Two plates, one on the other, keep a handcuff's covers 4.4 mm apart and wall in its lock. Design the lower one. Datum: middle of the hinge, x along it, y toward the bow's pivot at (0, 107).

- Covers' edge: y = 3, x = ±24 up to y = 18, then flaring 16 degrees.
- Rivets: 2.6 mm, at (±20, 7.5), (±24.4, 31.5).
- Hinge dowels: 4 x 8 mm, along x, centred at x = 0, ±12.2, y = 8, each through a 3.5 mm link. One may pull 2,200 N toward the hinge, shared by both plates.
- Bow: sweeps a 75 mm radius.
- Lock bar: slides along y = 18.8, stopped at x = −18.8.
- Key bit: sweeps 4 mm about (−17.5, 26.8).
- Pawl: eye of 3.5 mm radius at (17, 29.8); its end rests against y = 29 near x = −12.
- Push pin: 2.6 mm, at y = 23 between the plates, out through the +x wall; its head stops at x = 19.6.

100,000 a year.

Half the gap makes the plate 2.2 mm thick, and one blanked outline gives nearly every wall the lock needs. It is cut back to 75.5 mm from the pivot, so the bow's teeth pass 0.5 mm clear. Inside are the bar's straight back wall, a round room of 4.45 mm radius for the key's bit, a recess for the pawl's eye and the ledge at y = 29.

Each dowel lies in an 8.4 x 4.2 mm pocket across its link slot. The 2.9 mm of metal toward the hinge carries the pull: 1,100 / (2 × 2.9 × 2.2) = 86 MPa in shear. But a round dowel touches only a line, right at the joint between the plates, so I choose C45 and harden it.

The push pin's channel, 3 mm across, is the one feature that a press can't pierce. Half of it is milled into this plate's upper face. Black oxide finishes it.

CAD program (CadQuery, mm):

```python
"""Spacer A."""

from math import radians, tan
import cadquery as cq

SPACER_T = 2.2
PLAY = 0.2
CASE_W, CASE_Y, CASE_R = 48, 3, 4.5
FLARE_Y, FLARE_ANGLE, FLARE_R = 18, 16, 15
RIVETS = [(side * x, y) for x, y in ((20, 7.5), (24.4, 31.5)) for side in (-1, 1)]
PIVOT = cq.Vector(0, 107)
ARM_W = 11.5
ARM_Y = 72.5
BAND_R = 64
TOOTH_R = 75
LINK_PITCH = 12.2
HINGE_Y = 8
LINK_XS = (-LINK_PITCH, 0, LINK_PITCH)
SLOT_W, SLOT_END, SLOT_R, FINGER_R = 4.2, 14.7, 0.5, 0.8
HINGE_PIN_D = 4
POCKET_L = 8.4
PIN_EDGE = 0.3
RIVET_D = 2.6
POST = cq.Vector(-17.5, 26.8)
PUSH_Y = 23
CHANNEL_D = 3
BIT_R = 4
TRACK_R, KEY_ROOM_R = TOOTH_R + 0.5, BIT_R + 0.45
BACK_Y, WALL_LEFT, WALL_RIGHT, CAVITY_R = 18.8, -18.8, 19.6, 0.6
RECESS_X, RECESS_Y = 20.8, 25.6  # room for the pawl's eye
LEDGE_X, LEDGE_Y = -11.2, 29  # the pawl rests here, its teeth clear of the bow's gullets


def flare_x(y):
    return CASE_W / 2 + (y - FLARE_Y) * tan(radians(FLARE_ANGLE))


def corners(body, y, reach=CASE_W):
    """The body's upright edges at this y, no farther than reach from the middle."""
    return body.edges("|Z").filter(lambda e: abs(e.Center().y - y) < 0.01 and abs(e.Center().x) < reach)


def case_body(inner_r, thickness):
    """The lock case with its link slots, cut back to this radius from the pivot."""
    top = PIVOT.y - BAND_R + ARM_W / 2
    half = [(CASE_W / 2, CASE_Y), (CASE_W / 2, FLARE_Y), (flare_x(top), top)]
    case = cq.Workplane("XY").polyline(half + [(-x, y) for x, y in reversed(half)]).close().extrude(thickness)
    case = corners(case, FLARE_Y).fillet(FLARE_R)
    case = corners(case, CASE_Y).fillet(CASE_R)
    case = case.cut(cq.Workplane("XY").center(PIVOT.x, PIVOT.y).circle(inner_r).extrude(thickness))
    case = case.cut(
        cq.Workplane("XY").pushPoints([(x, 0) for x in LINK_XS]).rect(SLOT_W, 2 * SLOT_END).extrude(thickness)
    )
    for y, radius in ((CASE_Y, FINGER_R), (SLOT_END, SLOT_R)):
        case = corners(case, y, LINK_PITCH + SLOT_W).fillet(radius)
    return case


def spacer_body(thickness):
    pockets = (
        cq.Workplane("XY")
        .pushPoints([(x, HINGE_Y) for x in LINK_XS])
        .rect(POCKET_L, HINGE_PIN_D + PLAY)
        .extrude(thickness)
        .edges("|Z")
        .fillet(PIN_EDGE)
    )
    key_room = cq.Workplane("XY").center(POST.x, POST.y).circle(KEY_ROOM_R).extrude(thickness)
    cavity = (
        cq.Workplane("XY")
        .polyline([
            (WALL_LEFT, BACK_Y), (WALL_RIGHT, BACK_Y), (WALL_RIGHT, RECESS_Y),
            (RECESS_X, RECESS_Y + RECESS_X - WALL_RIGHT),
            (RECESS_X, ARM_Y), (LEDGE_X, ARM_Y), (LEDGE_X, LEDGE_Y), (WALL_LEFT, LEDGE_Y),
        ])
        .close()
        .extrude(thickness)
        .union(key_room)
    )

    def in_cavity(edge):
        p = edge.Center()
        return p.y > LEDGE_Y - PLAY or (p.y > BACK_Y - PLAY and WALL_LEFT - PLAY < p.x < RECESS_X + PLAY)

    body = case_body(TRACK_R, thickness).cut(pockets).cut(cavity)
    body = body.edges("|Z").filter(in_cavity).fillet(CAVITY_R)
    return body.cut(cq.Workplane("XY").pushPoints(RIVETS).circle((RIVET_D + PLAY) / 2).extrude(thickness))


side = -1

channel = cq.Workplane("YZ").center(PUSH_Y, 0).circle(CHANNEL_D / 2).extrude(CASE_W)
spacer = spacer_body(side * SPACER_T).cut(channel)

result = spacer
```
